Mains parts on a circuit board must be kept from touching the steel case round them, and that is this sheet's job. Coordinates from the case's lower left front corner, x right, y back, z up, mm. Inside faces: floor z0.8, left wall x0.8, right wall x72.7, lid z38.2. Live screw heads reach down to z3.8. The mains side runs from y32 to y139; soft heat pads sit on the floor from y150. Posts of 5.4 diameter rise at (7, 37), (66.5, 37) and (36.2, 117.5). On the left, steel tabs step in to x1.8 above z31.6, and a live heat sink stands with its side at x3.3 and its top at z35.1. A moving steel blade, 0.7 thick, lies on the right wall as far back as y68.5. The live joint nearest to it is a soldered mains wire at (66.3, 68.5). Parts on the right reach z33.6, but stand well off the wall above z30. Flame-retardant, 200,000 a year.

A folded sheet covers floor and both walls in one piece. I use PC V0 film, 0.5 thick, die-cut flat and folded up hot over a form. It needs no mould and takes little room.

It runs from y30 to y149: past the mains side at both ends, but short of the heat pads, which need bare floor. Holes of 6.2 clear the posts by 0.4 all round.

The left side rises to z37.4, above the live heat sink. It leans inward as it rises, to pass the case's steel tabs, and ends 0.5 from the sink. The right side rises to z30.5. It is left off in front of y70, because the blade moves there and would rub or lift it. The steel stays bare there, but the nearest live joint has its centre 5.7 from the blade's face at x72. Less 1.5 for its solder, about 4 of air is left, and 240 V mains needs some 2 to 2.5 to earthed steel.

The part in CadQuery (millimetres):

```python
"""Liner."""

import math

import cadquery as cq

WIDTH = 73.5
HEIGHT = 39
T = 0.8  # the case's steel
LATCH_END = 68.5
LANE_X = 36.2  # x of the third post
BOARD_SCREWS = [(7, 37), (66.5, 37), (LANE_X, 117.5), (7, 177.5), (56.6, 177.5)]
STANDOFF_D = 5.4
LINER_T, LINER_YS, LINER_LEFT, LINER_TOP = 0.5, (30, 149), (2.55, 37.4), 30.5  # its left side leans in past the case's tabs


def block(x0, x1, y0, y1, z0, z1):
    """A box by its faces."""
    return cq.Workplane("XY").box(x1 - x0, y1 - y0, z1 - z0, centered=False).translate((x0, y0, z0))


side, z = T + LINER_T / 2 + 0.05, T + LINER_T / 2
half = LINER_T / 2
left, top = LINER_LEFT
right = WIDTH - side
lean = math.atan2(left - side, top - z)
tip_x, tip_z = half * math.cos(lean), half * math.sin(lean)  # across the leaning side's end
mitre = half * math.cos(lean) / (1 - math.sin(lean))  # along the floor, at the foot of the leaning side

section = [
    (left - tip_x, top + tip_z),
    (side - mitre, z - half),
    (right + half, z - half),
    (right + half, LINER_TOP),
    (right - half, LINER_TOP),
    (right - half, z + half),
    (side + mitre, z + half),
    (left + tip_x, top - tip_z),
]

liner = (
    cq.Workplane("XZ", origin=(0, LINER_YS[0], 0))
    .polyline(section)
    .close()
    .extrude(LINER_YS[0] - LINER_YS[1])
)

# inside of the bends, then outside
liner = liner.faces("<Z[1]").edges("|Y").fillet(LINER_T)
liner = liner.faces("<Z").edges("|Y").fillet(2 * LINER_T)

liner = liner.cut(block(right - 1.5 * LINER_T, WIDTH, 0, LATCH_END + 1.5, 0, HEIGHT))
liner = liner.cut(
    cq.Workplane("XY").pushPoints(BOARD_SCREWS).circle(STANDOFF_D / 2 + 0.4).extrude(HEIGHT)
)

result = liner
```
